Fingers and adapter plates on a pneumatic gripper are located by small removable pieces round their screws. We need 4,800 a year, six to a gripper.
- Gripper side: seat 10 H7, 4 deep.
- Finger or adapter side: 10 mm counterbore, 3 deep. The two faces must close fully.
- An M6 screw passes through the middle.
- Fitted and removed by hand; the bolted-on part then traps it.
- Worst load: 72 N m twisting a finger on two pieces 20 apart, so 3,600 N sideways on each if the screws' friction gives no help.
- Repeated finger changes must not wear the fit.

A plain sleeve does the job: 9.99 outside for a push fit in the H7 seats, and 6.6 inside to clear the M6 screw. At 6.6 long it fills the 4 mm seat and stands 2.6 proud, so 0.4 stays free in the finger's counterbore and the faces can close.

The ring's section is 0.785 x (9.99² - 6.6²) = 44 mm², so 3,600 N shears it at about 82 MPa. Wear matters more than strength. I turn it from 100Cr6 bar, harden it through and grind the outside centreless, which is quick for 4,800 plain cylinders.

Both ends have the same 0.5 chamfer, so it starts easily by hand and fits either way round.

The model, in OpenSCAD:

```openscad
// Centring sleeve.

$fn = 96;

LEAD = 0.3;  // lead-in of bores and seats
SEAT_D = 10;
SLEEVE_BORE = 6.6;
SLEEVE_L = 6.6;
SLEEVE_CHAMFER = 0.5;
SLEEVE_PLAY = 0.01;  // 10 g6, a push fit in the H7 seats

module sleeve() {
    r = (SEAT_D - SLEEVE_PLAY) / 2;
    bore_r = SLEEVE_BORE / 2;

    rotate_extrude()
        polygon([
            [bore_r + LEAD, 0],
            [r - SLEEVE_CHAMFER, 0],
            [r, SLEEVE_CHAMFER],
            [r, SLEEVE_L - SLEEVE_CHAMFER],
            [r - SLEEVE_CHAMFER, SLEEVE_L],
            [bore_r + LEAD, SLEEVE_L],
            [bore_r, SLEEVE_L - LEAD],
            [bore_r, LEAD]
        ]);
}

sleeve();
```
